- Closes the underside of a drone's hub, anchors its umbrella, and carries a camera and the clips for folded arms.
- Datum: shaft axis; z = 0 at the hub's underside. The ground is at z = −26, and hard landings reach the tray.
- Hub: eight screw holes, in pairs 58.5 mm out on the diagonals and 20 mm to each side; radial slots 3.1 mm wide and 4 mm deep, 61 mm out on x and y.
- Shaft: foot at z = −14. The 12 mm outer tube slides up; the inner one (bore 10.3 mm) stays, held by an M3 bolt along x at z = −9.5. A groove in its −x side comes in to 4.3 mm from the axis. An M6 index plunger enters from +y at z = −9.5. Uplift is 60 N.
- Camera: 38 mm square, holes 34 mm apart, centred at y = −47. Its lens ends 9.6 mm below its mounting face, and its supply socket stands 4 mm above that face at x = 16.
- Four spring clips, 12 mm wide, face outward on the diagonals, 58 mm out at z = −12.
- The power board above needs air. One a year.

The umbrella's pull runs from the plunger into a lug on the tray's cup, and presses the tray up against the hub. The eight screws therefore carry none of it.

Cup, stem, clip posts and plate are one PA12 powder print, which needs no supports under the overhangs. The cup is 20 mm across with a 3 mm floor and a drain. Inside it a 10 mm stem fills the inner tube, with room for a cross bolt.

Four 2.8 mm pegs stand in the hub's radial slots. They centre the tray even if the two prints shrink differently.

The camera sits on 3.5 mm bosses, so its lens ends at z = −16.1, and the cup ends at −17. I run the clip posts down to −20, where they serve as feet and meet the ground first. A 4 mm gusset backs each one against a skid. Slots in the 3 mm plate let air reach the board.

CAD program (CadQuery, mm):

```python
"""Tray. Closes the hub, and carries the camera and the clips of the folded arms, whose posts guard the lens. The umbrella's shaft stands in its cup, which holds the plunger. Here z = 0 is the plate's underside, 3 mm below the hub's"""

from math import cos, radians, sin, sqrt
import cadquery as cq

ARMS = (45, 135, 225, 315)
SIDES = (1, -1)
HUB_Z = 63  # the arm pivots above the floor; heights on the hub count from here
PIVOT_R = 77
DROOP = 5  # the locked arms slope down
FOLD = 88
LEAD_IN = 0.5
M3_CLEAR = 3.4
M3_COARSE = 3.6
SMALL_PILOT = 1.7
HUB_R = 95
HUB_BOTTOM = -37
CHEEK_IN = 14
CHEEK_OUT = 26
WAIST_R = HUB_R - CHEEK_OUT
BACK_OUT = 59
TRAY_SCREW = (58.5, 20)
PEG_R = 61
PEG_D = 2.8
PEG_L = 3
SHAFT_D = 12
CLIP_AT = 50
CLIP_W = 12
CLIP_BACK, CLIP_BASE, CLIP_SEAT, CLIP_POST = 16.5, 12, 0.6, 8
CLIP_POST_L, CLIP_FOOT = 19, 2  # each clip's post runs on below it and the camera's lens, as a foot on which the hub settles
GUSSET_R, GUSSET_H, GUSSET_W = (20, 52), 11, 4  # a gusset backs each foot against a skid
TRAY_T, TRAY_R = 3, 63
TRAY_Z = HUB_BOTTOM - TRAY_T
CUP_D, CUP_H, CUP_PLAY, CUP_LUG, CUP_FLAT = 20, 14, 0.4, (13, 17), 9
STEM_D = 10
STEM_L = 20
STEM_FLAT = 4
PLUNGER_Z = TRAY_Z - CUP_LUG[0] / 2
PLUNGER_THREAD = 6
PLUNGER_PIN = 3
PLUNGER_TIP = 3
PLUNGER_INSERT_L = 8
CAMERA_W = 38
CAMERA_HOLES = 34
CAMERA_Y = -47
CAMERA_POST = 3.5
SHAFT_Z = (12, 199)


def toward(angle, length=1):
    return cq.Vector(cos(radians(angle)), sin(radians(angle))) * length


TRAY_SCREWS = [(toward(a, TRAY_SCREW[0]) + toward(a + 90, s * TRAY_SCREW[1])).toTuple() for a in ARMS for s in SIDES]
CAMERA_SCREWS = [(s * CAMERA_HOLES / 2, CAMERA_Y + t * CAMERA_HOLES / 2) for t in SIDES for s in SIDES]


def hub_outline(reach, thickness, back=BACK_OUT):
    """Four arm stations out to that radius, with hollow flanks between them."""
    return (
        cq.Workplane()
        .rect(2 * reach, 2 * reach)
        .extrude(thickness)
        .rotate((0, 0, 0), (0, 0, 1), ARMS[0])
        .polarArray(HUB_R * sqrt(2), 0, 360, 4)
        .circle(WAIST_R)
        .cutBlind(thickness)
        .polarArray(back + HUB_R / 2, ARMS[0], 360, 4)
        .rect(HUB_R, 2 * CHEEK_IN)
        .cutBlind(thickness)
    )


def rounded_plate(x, y, length, width, radius):
    """A piece as thick as the tray, with rounded corners, centred on that point."""
    return (
        cq.Workplane()
        .box(length, width, TRAY_T, centered=(True, True, False))
        .edges("|Z")
        .fillet(radius)
        .translate((x, y, 0))
    )


def clip_seat(angle):
    """Where an arm's clip stands on the tray: x runs along the folded tube, z toward it."""
    return (
        cq.Location((0, 0, 0), (0, 0, 1), angle)
        * cq.Location((PIVOT_R, 0, 0))
        * cq.Location((0, 0, 0), (0, 1, 0), DROOP + FOLD)
        * cq.Location((CLIP_AT, 0, -CLIP_BACK))
    )


floor, axis = SHAFT_Z[0] - HUB_Z - TRAY_Z, PLUNGER_Z - TRAY_Z

tray = (
    hub_outline(TRAY_R, TRAY_T)
    .union(rounded_plate(0, CAMERA_Y, CAMERA_W + 3, CAMERA_W + 3, 3.5))
    .cut(rounded_plate(CAMERA_W / 2 - 2, CAMERA_Y, 11, 11, 1))  # room for the camera's supply socket
    .cut(rounded_plate(0, CUP_LUG[1] + 3 + 24 / 2, 30, 24, 6))  # room for the fingers at the plunger's knob
    .pushPoints(TRAY_SCREWS)
    .circle(M3_COARSE / 2)
    .cutBlind(TRAY_T)
    .pushPoints([(-5, CAMERA_Y + 5)])  # air for the power board
    .slot2D(22, 9)
    .cutBlind(TRAY_T)
    .rarray(80, 12, 2, 3)
    .slot2D(28, 8)
    .cutBlind(TRAY_T)
)

pegs = (
    cq.Workplane(origin=(0, 0, TRAY_T))
    .polarArray(PEG_R, 0, 360, 4)
    .circle(PEG_D / 2)
    .extrude(PEG_L)
    .faces(">Z")
    .edges()
    .chamfer(LEAD_IN)
)
cup = cq.Workplane().circle(CUP_D / 2).extrude(-CUP_H).faces("<Z").edges().chamfer(1)
lug = (
    cq.Workplane()
    .box(CUP_LUG[0], CUP_LUG[1], CUP_LUG[0], centered=(True, False, False))
    .translate((0, 0, -CUP_LUG[0]))
)
tray = (
    tray.union(pegs)
    .union(cup)
    .union(lug)
    .copyWorkplane(cq.Workplane(origin=(0, 0, TRAY_T)))
    .cskHole(SHAFT_D + CUP_PLAY, SHAFT_D + 4 * LEAD_IN, 90, TRAY_T - floor)
    .copyWorkplane(cq.Workplane("ZX", origin=(0, CUP_LUG[1], axis)))
    .cboreHole(PLUNGER_THREAD + 0.4, PLUNGER_THREAD + 1, PLUNGER_INSERT_L + 1, CUP_LUG[1] - SHAFT_D / 4)
)

# stem of the inner shaft, with a flat for its groove
stem = (
    cq.Workplane(origin=(0, 0, floor))
    .circle(STEM_D / 2)
    .extrude(STEM_L)
    .faces(">Z")
    .edges()
    .chamfer(1.5)
    .copyWorkplane(cq.Workplane("YZ", origin=(-STEM_FLAT, 0, 0)))
    .split(keepTop=True)
)
tray = (
    tray.union(stem)
    .copyWorkplane(cq.Workplane("ZX", origin=(0, STEM_D / 2, axis)))  # room for the plunger's tip
    .hole(PLUNGER_PIN + 0.6, STEM_D / 2 - PLUNGER_TIP + 0.5)
)
for s, plane in zip(SIDES, ("YZ", "ZY")):
    tray = tray.copyWorkplane(cq.Workplane(plane, origin=(s * CUP_D / 2, 0, axis))).cboreHole(
        M3_CLEAR, 8, CUP_D / 2 - CUP_FLAT, CUP_D / 2
    )
drain = cq.Workplane(origin=(0, -(SHAFT_D + STEM_D) / 4, floor)).circle(1.5).extrude(-CUP_H)
tray = tray.cut(drain)

# posts of the clips, each with a channel that keeps its clip from turning
post = (
    cq.Workplane()
    .box(CLIP_POST_L, CLIP_BASE, CLIP_POST + CLIP_SEAT, centered=(False, True, False))
    .translate((CLIP_W / 2 + CLIP_FOOT - CLIP_POST_L, 0, -CLIP_POST))
    .cut(cq.Workplane().box(CLIP_W + 0.3, CLIP_BASE, CLIP_SEAT, centered=(True, True, False)))
)
gusset = (
    cq.Workplane("XZ")
    .polyline([(GUSSET_R[0], 0), (GUSSET_R[1], -GUSSET_H), (GUSSET_R[1], 0)])
    .close()
    .extrude(GUSSET_W / 2, both=True)
)
for a in ARMS:
    seat = cq.Location((0, 0, -TRAY_Z)) * clip_seat(a)
    tray = (
        tray.union(cq.Workplane(obj=post.val().moved(seat)))
        .union(gusset.rotate((0, 0, 0), (0, 0, 1), a))
        .copyWorkplane(cq.Workplane(cq.Plane(seat)))
        .hole(SMALL_PILOT, CLIP_POST + 1)
    )

camera_posts = cq.Workplane().pushPoints(CAMERA_SCREWS).circle(2.75).extrude(-CAMERA_POST)
camera_pilots = cq.Workplane().pushPoints(CAMERA_SCREWS).circle(SMALL_PILOT / 2).extrude(CAMERA_POST, both=True)
tray = tray.union(camera_posts).cut(camera_pilots)

result = tray
```
